- 200 a year, for a 10 t rail cart whose wheels run inside box girders. This is the girder's wall toward the cart's middle.
- Datum: mid-length, rail top. Deck underside at 490; end plates at x = ±1,485; bottom flange 1,300 long about the middle, underside at 188.
- Wheel pins, 60 mm, at x = ±1,110, height 150, seated in bosses on the face away from the wheel. The seats are bored after welding. On the wheel's side a spacer, its flat end 76 across, is clamped against the plate round each pin.
- At x = 954, height 240, a pinion 100 across passes through. Its housing sits on a pad 190 across on the same face as the bosses, with four M12 threads on a 140 circle, bored and tapped in place.
- A gear guard is held by two M6 screws at x = 830 and 890, height 132.
- Up to 30 kN at a pin; 16.5 kN m at mid-length.

Three of the holes' sizes come from work done after welding. The plate itself is 12 mm S235, laser-cut, with the guard's two 6.6 mm holes drilled.

- **Pin holes, 68 mm:** 4 mm clear of the 60 mm seats all round, so the boring tool cuts only the bosses. The spacer still bears on a ring of plate 4 mm wide.
- **Pinion opening, 160 mm:** the M12 threads reach out to 140 + 12 = 152 mm, so taps and boring head run out into air. The 190 pad still laps the edge by 15 for its weld. Between this opening and the nearest pin hole, 66 mm of plate remains.
- **Lower edge:** at height 100, with a sloping cut-out 80 high in the middle. Its top at 180 leaves 8 mm under the flange for welding.

At mid-length 310 mm of depth is left: 16.5 kN m on 192 cm³ is 86 MPa. The opening lies close to the axle, where bending is low.

CAD program (CadQuery, mm):

```python
"""Inner web. The opening behind the drive pad lets the boring head and the taps run out.
Drawn lying flat: x runs along the cart from mid-length, y is the height above the rail top, z the thickness."""

import math
import cadquery as cq

DECK_Z = 500
PLATE_T = 10
WEB_T = 12
FRAME_Z = DECK_Z - PLATE_T
SKIRT_Z = 100
END_X = 1495
END_IN = END_X - PLATE_T
SIDE_CUT = (1510, 1300, 80)
AXLE_X = 1110
WHEEL_D = 300
AXLE_Z = WHEEL_D / 2
BORE_CLEAR = 8
PIN_D = 60
MODULE = 5
GEAR_TEETH = 54
PINION_TEETH = 18
CENTRES, MESH_ANGLE = MODULE * (GEAR_TEETH + PINION_TEETH) / 2, 30
SHAFT_DX, SHAFT_DZ = -CENTRES * math.cos(math.radians(MESH_ANGLE)), CENTRES * math.sin(math.radians(MESH_ANGLE))
SHAFT_X, SHAFT_Z = AXLE_X + SHAFT_DX, AXLE_Z + SHAFT_DZ
PAD_OPENING = 160
GUARD_X = 860
GUARD_Z = 102
GUARD_HOLES = [(-30, 30), (30, 30)]  # along from GUARD_X, and up from the guard's underside at GUARD_Z
CLEAR = {3: 3.4, 4: 4.5, 5: 5.5, 6: 6.6, 8: 9, 10: 11, 12: 13.5}
WEB_HOLES = [(GUARD_X + u, GUARD_Z + v) for u, v in GUARD_HOLES]


def cut_out(cut):
    """The corners of a sloping cut-out in a plate's lower edge."""
    below, above, rise = cut
    return [(-below / 2, SKIRT_Z), (-above / 2, SKIRT_Z + rise), (above / 2, SKIRT_Z + rise), (below / 2, SKIRT_Z)]


GIRDER_OUTLINE = [(-END_IN, SKIRT_Z), *cut_out(SIDE_CUT), (END_IN, SKIRT_Z), (END_IN, FRAME_Z), (-END_IN, FRAME_Z)]
AXLES = [(-AXLE_X, AXLE_Z), (AXLE_X, AXLE_Z)]

result = (
    cq.Workplane("XY")
    .polyline(GIRDER_OUTLINE)
    .close()
    .extrude(WEB_T)
    .faces(">Z")
    .workplane(origin=(0, 0, 0))
    .pushPoints(AXLES)
    .hole(PIN_D + BORE_CLEAR)
    .pushPoints([(SHAFT_X, SHAFT_Z)])
    .hole(PAD_OPENING)
    .pushPoints(WEB_HOLES)
    .hole(CLEAR[6])
)
```
